- Closes a pool robot's sealed motor housing and its chassis belly from below. 30,000 a year; immersed to 3 m.
- Datum, mm: x from centre plane, y from front axle, z from floor.
- Chassis: underside z 25, rear bend radius 63 to a wall at y 345. Holes: peg 5.2 at (0,76), slot at (120,76); 3.9 screws (±136,78), (±140,262). It shrinks differently and must drain. Screwdriver access at (±100,235).
- Housing: rim z 35; 3.5 screws (0,94), (±34,94), (±67,94), (±99,94), (±128,118), (±128,146), (±99,170), (±64,170), (±45,186), (±45,238), (±45,270), (±20,287.5).
- Seal line: (±106.5,101.8), (±106.5,162.2), (±37,162.2), (±37,279.5). Gasket 2.6 wide, 4 high; tongue ends at z 29.1.
- Board: underside z 33, screws (±26.5,178.5), (±26.5,265.5).
- Motor tails: 36 diameter crosswise at y 132, z 70; 63 diameter, rising 22° rearward through y 246, z 114.
- Outlet: tube 73 diameter on the 63 mm motor's axis, with 13 mm bosses at x ±40.5, passes out through the chassis's rear wall. The body's skirt hangs down to z 148 above that wall.

Water at 3 m presses on the sealed area with 0.03 MPa. The widest strip is 74 mm, so a 3 mm plate with held edges sees 0.03 × 74²/(2 × 3²) = 9 MPa. Glass-filled polypropylene carries that, stays stiff between screws and ignores chlorine. One moulding also brings every post and rib.

The plate follows the chassis belly and its rear bend. A raised band carries the gasket groove: 4 mm wide, floor at z 26. The gasket is squeezed from 4 to 3.1 mm and still has room to spread sideways. 23 posts reach the housing's rim, so the screws close on solid plastic and can't over-squeeze the rubber.

The peg at (0,76) fixes the tray. All four chassis screws pass through slots that point at it, with 0.8 mm of play each way for the difference in shrinkage.

Four posts hold the board, and ribs cradle the motor tails. Ten slots outside the seal drain the chassis, and two 10 mm holes let the screwdriver through.

CAD program (FreeCAD, mm):

```python
"""Tray."""

import math
import FreeCAD as App
import Part
from FreeCAD import Vector

SIDES = (1, -1)
WALL = 3
CORNER, ROOT = WALL / 2, WALL / 4  # inside radii: between walls, and at the foot of ribs and bosses
DRAFT = math.tan(math.radians(1))
SLIGHT = math.tan(math.radians(0.6))  # ribs and bores
SEAM = 0.6
WHEELBASE = 264
MOTOR_Y, MOTOR_Z = WHEELBASE / 2, 70
PUMP_TILT, PUMP_Y, PUMP_Z = math.radians(22), 246, 114
XY = App.Placement()
XZ = App.Placement(Vector(0, 0, 0), App.Rotation(Vector(1, 0, 0), 90))
YZ = App.Placement(Vector(0, 0, 0), App.Rotation(Vector(1, 1, 1), 120))
PUMP = App.Placement(Vector(0, PUMP_Y, PUMP_Z), App.Rotation(
    Vector(-1, 0, 0),
    Vector(0, -math.sin(PUMP_TILT), math.cos(PUMP_TILT)),
    Vector(0, math.cos(PUMP_TILT), math.sin(PUMP_TILT)), "ZXY"))
SKIRT_Z = 148
ARCH_R = 38.5
BODY_SCREWS = [(80, 62, 25), (100, 235, 89)]  # x, y, z of the head
FRAME_Z = 25
FRAME_TOP = SKIRT_Z - SEAM
FRAME_REAR = 345
FRAME_BEND = 63
TRAY_SCREWS, TRAY_PEGS, SLOT_PLAY = [(136, 78), (140, 262)], [(0, 76), (120, 76)], 0.8  # the first peg sets the tray; the second, and the screws, lie in slots that point at it
TRAY_DRAINS, DRAIN_WIDE = [(143, 100, 118), (143, 123, 141), (143, 146, 164), (60, 185, 225), (74, 185, 225)], 7  # x, from y, to y
RIM_Z = 35
GROOVE_Z = 26
SEAL_LINE = [(106.5, MOTOR_Y - 30.2, 2.4), (106.5, MOTOR_Y + 30.2, 2.4), (37, MOTOR_Y + 30.2, 6), (37, 279.5, 2.4)]
FLANGE_SCREWS = [(0, 94), *[(s * x, y) for s in SIDES for x, y in ((34, 94), (67, 94), (99, 94), (128, 118), (128, 146), (99, 170), (64, 170), (45, 186), (45, 238), (45, 270), (20, 287.5))]]
CRADLE_Y = 171.5
PUMP_R = 31.5
BOARD_Y = 222
BOARD_Z = 33
BOARD_HOLES = [(x, y) for x in (-26.5, 26.5) for y in (-43.5, 43.5)]


def both(half):
    """A closed outline from its right half."""
    return [*half, *[(-p[0], *p[1:]) for p in half[::-1] if p[0]]]


def outline(corners, grow=0.0, w=0.0):
    """A closed wire at height w through corners (u, v) or (u, v, radius), moved outward by grow."""
    points = [Vector(c[0], c[1], w) for c in corners]
    hand = math.copysign(1, sum(a.x * b.y - a.y * b.x for a, b in zip(points, points[1:] + points[:1])))
    bends = []
    for k, corner in enumerate(corners):
        a = (points[k] - points[k - 1]).normalize()
        b = (points[(k + 1) % len(points)] - points[k]).normalize()
        p = points[k] + Vector(a.y + b.y, -a.x - b.x, 0) * (hand * grow / (1 + a.dot(b)))
        turn = math.atan2(a.cross(b).z, a.dot(b)) * hand
        r = max(corner[2] + math.copysign(1, turn) * grow, 0.3) if len(corner) > 2 and corner[2] else 0
        if r:
            run = r * math.tan(abs(turn) / 2)
            bends.append((p - a * run, p + (b - a).normalize() * (r / math.cos(turn / 2) - r), p + b * run))
        else:
            bends.append((p,))
    edges = []
    for bend, following in zip(bends, bends[1:] + bends[:1]):
        if len(bend) > 1:
            edges.append(Part.Arc(*bend).toShape())
        edges.append(Part.LineSegment(bend[-1], following[0]).toShape())
    return Part.Wire(edges)


def oblong(u0, u1, v0, v1, r=0):
    return [(u0, v0, r), (u1, v0, r), (u1, v1, r), (u0, v1, r)]


def tapered(corners, w0, w1, grow0=0.0, grow1=0.0, on=XY):
    """A drafted prism from w0 to w1 along the plane's normal; its outline grows by grow0 and grow1 at the two ends."""
    if grow0 == grow1:
        solid = Part.Face(outline(corners, grow0, w0)).extrude(Vector(0, 0, w1 - w0))
    else:
        solid = Part.makeLoft([outline(corners, grow0, w0), outline(corners, grow1, w1)], True, True)
    return solid.transformed(on.toMatrix())


def post(u, v, w0, w1, d, draft=0.0, on=XY):
    """A round boss or hole of diameter d at w0, which widens by draft a side toward w1."""
    length = abs(w1 - w0)
    base = Vector(u, v, min(w0, w1))
    if draft:
        radii = [d / 2, d / 2 + draft * length]
        if w1 < w0:
            radii.reverse()
        solid = Part.makeCone(radii[0], radii[1], length, base)
    else:
        solid = Part.makeCylinder(d / 2, length, base)
    return solid.transformed(on.toMatrix())


def pilot(u, v, mouth, end, d):
    """A cored hole that is d across at its middle and narrows from its mouth."""
    return post(u, v, mouth, end, d + abs(end - mouth) * SLIGHT, -SLIGHT)


def flange_post(x, y):
    """A screw post beside the seal band, with the seam of its cone buried in the band."""
    turn = {94: 90, 170: -90, 287.5: -90}.get(y, 180 if x > 0 else 0)
    return post(x, y, RIM_Z, FRAME_Z - 0.5, 7.6, DRAFT).rotated(Vector(x, y, 0), Vector(0, 0, 1), turn)


def mirrored(spots):
    return [(s * x, *rest) for s in SIDES for x, *rest in spots]


def pair_of(shape):
    return [shape, shape.mirror(Vector(0, 0, 0), Vector(1, 0, 0))]


def sharp(part, where=lambda p: True, bend=40):
    """The edges along which a part's faces meet in an inside corner of more than bend degrees; where picks them by their middles."""
    found = []
    for edge in part.Edges:
        if edge.Length < 1e-6:
            continue
        middle = edge.valueAt(edge.getParameterByLength(edge.Length / 2))
        if not where(middle):
            continue
        faces = part.ancestorsOfType(edge, Part.Face)
        if len(faces) != 2:
            continue
        a, b = (face.normalAt(*face.Surface.parameter(middle)) for face in faces)
        # just off the edge, across both faces, an inside corner has material
        if math.degrees(a.getAngle(b)) > bend and part.isInside(middle + (a - b) * 0.01, 1e-6, False):
            found.append(edge)
    return found


def at_height(*levels):
    return lambda p: any(abs(p.z - z) < 0.01 for z in levels)


def tray_slot(x, y, d, z0, z1):
    """A slot that points at the tray's middle peg, so that frame and tray may shrink differently."""
    angle = math.degrees(math.atan2(y - TRAY_PEGS[0][1], x - TRAY_PEGS[0][0]))
    place = App.Placement(Vector(x, y, 0), App.Rotation(Vector(0, 0, 1), angle))
    return tapered(oblong(-d / 2 - SLOT_PLAY, d / 2 + SLOT_PLAY, -d / 2, d / 2, d / 2 - 0.1), z0, z1, on=place)


def outlet_notch():
    return tapered(both([(48.3, 20), (48, -8, 3), (ARCH_R + 1, -9), (ARCH_R - 1, -ARCH_R, ARCH_R - 10)]), 80, 150, on=PUMP)


def seal_band(half, z0, z1, grow=0.0, least=0.0):
    """A band along the seal line, half wide to each side at z0 and wider by grow at z1; its inner corners keep the least radius."""
    inner = [(x, y, max(r, half + least) if least and r < half else r) for x, y, r in SEAL_LINE]
    return tapered(both(SEAL_LINE), z0, z1, half, half + grow).cut(tapered(both(inner), z0, z1, -half, -half - grow))


def tray_plate(grow):
    """The side view of the frame's belly, grown outward."""
    return tapered([(40, FRAME_Z), (FRAME_REAR - 1.1, FRAME_Z, FRAME_BEND), (FRAME_REAR + 1.25, 160), (40, 160)], -160, 160, grow, grow, YZ)


def make_tray():
    """Closes the motor housing and the robot's belly."""
    cradle = [(MOTOR_Y - 15, FRAME_Z - 1), (MOTOR_Y + 15, FRAME_Z - 1), (MOTOR_Y + 14, MOTOR_Z - 10), (MOTOR_Y - 14, MOTOR_Z - 10)]
    board = [(x, BOARD_Y + y) for x, y in BOARD_HOLES]

    tray = tray_plate(WALL).cut(tray_plate(0))
    tray = tray.common(tapered(both([(152, 68, 10), (152, 275, 20), (140, 360)]), 10, 170))
    tray = tray.common(tapered(both([(160, 10), (160, 30), (112, 70, 60), (102, FRAME_TOP, 26)]), -400, 0, on=XZ))

    added = [seal_band(4.5, FRAME_Z - 1, RIM_Z, -0.15, CORNER)]
    added += [flange_post(x, y) for x, y in FLANGE_SCREWS]
    added += [post(x, y, BOARD_Z, FRAME_Z - 1, 6.5, DRAFT) for x, y in board]
    rest = tapered(cradle, 30, 50, on=YZ)
    rest = rest.common(tapered([(38.6, 20), (41.4, 20), (40.9, 65), (39.1, 65)], -200, 0, on=XZ))
    added += pair_of(rest.cut(post(MOTOR_Y, MOTOR_Z, 30, 50, 36.6, on=YZ)))
    saddle = tapered(oblong(16, 28, CRADLE_Y - 0.9, CRADLE_Y + 0.9), FRAME_Z - 1, 64, 40 * SLIGHT, 0)
    added += pair_of(saddle.cut(post(0, 0, -120, 0, 2 * PUMP_R + 0.1, on=PUMP)))  # bear the pump motor's tail
    tray = tray.fuse(added).removeSplitter()
    tray = tray.makeFillet(ROOT, sharp(tray))

    pegs = []
    for x, y in TRAY_PEGS:
        pegs.append(Part.makeCone(2.5, 2.48, 3.1, Vector(x, y, FRAME_Z - 1)))
        pegs.append(Part.makeCone(2.48, 1.9, 0.6, Vector(x, y, FRAME_Z + 2.1)))
    tray = tray.fuse(pegs)

    tray = tray.cut([seal_band(2, GROOVE_Z, RIM_Z + 1, 0.15), outlet_notch()])
    tray = tray.makeFillet(0.6, sharp(tray, at_height(GROOVE_Z)))

    holes = [pilot(x, y, RIM_Z + 1, FRAME_Z - 0.6, 2.8) for x, y in FLANGE_SCREWS]
    holes += [pilot(x, y, BOARD_Z + 1, FRAME_Z - 0.6, 2.3) for x, y in board]
    holes += [tray_slot(x, y, 4.3, FRAME_Z - 4, FRAME_Z + 1) for x, y in mirrored(TRAY_SCREWS)]
    holes += [post(x, y, FRAME_Z - 4, FRAME_Z + 1, 10) for x, y, _ in mirrored(BODY_SCREWS[1:])]  # ways to the body's screws
    holes += [tapered(oblong(x - DRAIN_WIDE / 2, x + DRAIN_WIDE / 2, *span, 3), FRAME_Z - 4, FRAME_Z + 1) for x, *span in mirrored(TRAY_DRAINS)]  # the frame drains through these
    return tray.cut(holes)


result = make_tray()
Part.show(result)
```
